A technician's fingers turn this piece to draw a cable plug against a switch panel, and it must stay in the plug when undone. Measured forward from the zinc seat that it bears on, it passes a 2.7 mm bore, a fixed stop wall at 19.4 mm that catches a DIN 6799 size 1.9 clip (0.5 thick) after 6 mm of withdrawal, and the panel at 45 mm, where an M2.5 × 0.45 through nut begins; behind the seat a 9 mm cable runs parallel, its centre 7.9 mm from the axis, and 45 mm of length is free. It sees up to 0.5 N·m, sometimes from a screwdriver, and a 100 N pull when loose, in dry indoor air; the yearly need is 400,000.

The cable leaves a radius of only 3.4 mm, so grip has to come from length: a knob 4.8 mm in diameter and 29 mm long, with a 24-tooth knurl and a 0.8 mm slot for a driver.

At 400,000 a year I cold-form it from 23MnB4 wire, roll the knurl, groove and thread, then harden and nickel plate it. The shank is 49 mm long, so it reaches 4 mm into the nut. Drawn back 6 mm, it stands 2 mm clear of the panel. A 0.7 mm point finds the thread.

The clip's groove, 1.9 mm in diameter, starts 25.36 mm from the seat. Rolling can sink it about a tenth of the diameter, so the shank is 2.35 mm, under the clip's usual 2.5. The groove is also the weakest section. At 0.5 N·m it carries about 1,000 N, or 353 MPa, and at most 371 MPa of shear. Together that is some 730 MPa, which needs hardened steel at about 38 HRC.

The part in CadQuery (millimetres):

```python
"""Thumbscrew. Along z, from the face that bears on the shell."""

from math import cos, pi, radians, sin, tan
import cadquery as cq

DRAFT = 1
LAP = 1.5
THUMB_Z = 6.3
FLOAT = 6
KNOB_D, KNOB_L, KNOB_CHAMFER, SLOT_W, SLOT_DEPTH = 4.8, 29, 0.4, 0.8, 1.2
KNURL_TEETH, KNURL_DEPTH = 24, 0.15
SHANK_D, SHANK_L, NECK_R = 2.35, 49, 0.2
THREAD_D = 2.5
THREAD_L = 9
BLANK_D = 2.2
RUNOUT_L, STEP_L, POINT_D, POINT_L = 1, 0.2, 1.4, 0.7
HOME_X = 0.25
WINDOW_W = 3.3
CLIP_T = 0.5
GROOVE_D = 1.9
GROOVE_W = 0.55
POCKET_X = 19.5
CLIP_X = POCKET_X + (LAP + THUMB_Z + WINDOW_W / 2) * tan(radians(DRAFT))  # where the clip meets the stop wall, from the plug's rear face, which lies HOME_X behind the seat
GROOVE_Z = round(CLIP_X + FLOAT - HOME_X + CLIP_T - GROOVE_W, 2)
KNURL = [
    ((KNOB_D / 2 - KNURL_DEPTH * (i % 2)) * cos(pi * i / KNURL_TEETH), (KNOB_D / 2 - KNURL_DEPTH * (i % 2)) * sin(pi * i / KNURL_TEETH))
    for i in range(2 * KNURL_TEETH)
]


def shank_profile():
    """Radius and z of a thumbscrew's shank as headed: it steps down to the thread's blank, which is pointed to find its nut."""
    step = SHANK_L - THREAD_L - RUNOUT_L
    return [(SHANK_D / 2, step - STEP_L), (BLANK_D / 2, step), (BLANK_D / 2, SHANK_L - POINT_L), (POINT_D / 2, SHANK_L), (0, SHANK_L)]


knob = (
    cq.Workplane("XY")
    .circle(KNOB_D / 2)
    .extrude(-KNOB_L)
    .faces("<Z").edges().chamfer(KNOB_CHAMFER)
    .faces(">Z").edges().chamfer(NECK_R)
    .intersect(cq.Workplane("XY").polyline(KNURL).close().extrude(-KNOB_L))
)
shank = (
    cq.Workplane("XZ")
    .polyline([(0, 0), (SHANK_D / 2, 0), *shank_profile()])
    .close()
    .revolve(360, (0, 0, 0), (0, 1, 0))
)
thread = cq.Workplane("XY", origin=(0, 0, SHANK_L - THREAD_L)).circle(THREAD_D / 2).extrude(THREAD_L - POINT_L)
groove = cq.Workplane("XY", origin=(0, 0, GROOVE_Z)).circle(SHANK_D).circle(GROOVE_D / 2).extrude(GROOVE_W)
slot = cq.Workplane("XY", origin=(0, 0, -KNOB_L)).box(KNOB_D, SLOT_W, SLOT_DEPTH, centered=(True, True, False))

neck = SHANK_D / 2 + NECK_R
result = (
    knob.union(shank)
    .edges(cq.selectors.BoxSelector((-neck, -neck, -NECK_R), (neck, neck, NECK_R), boundingbox=True))
    .fillet(NECK_R)
    .union(thread)
    .cut(groove)
    .cut(slot)
)
```
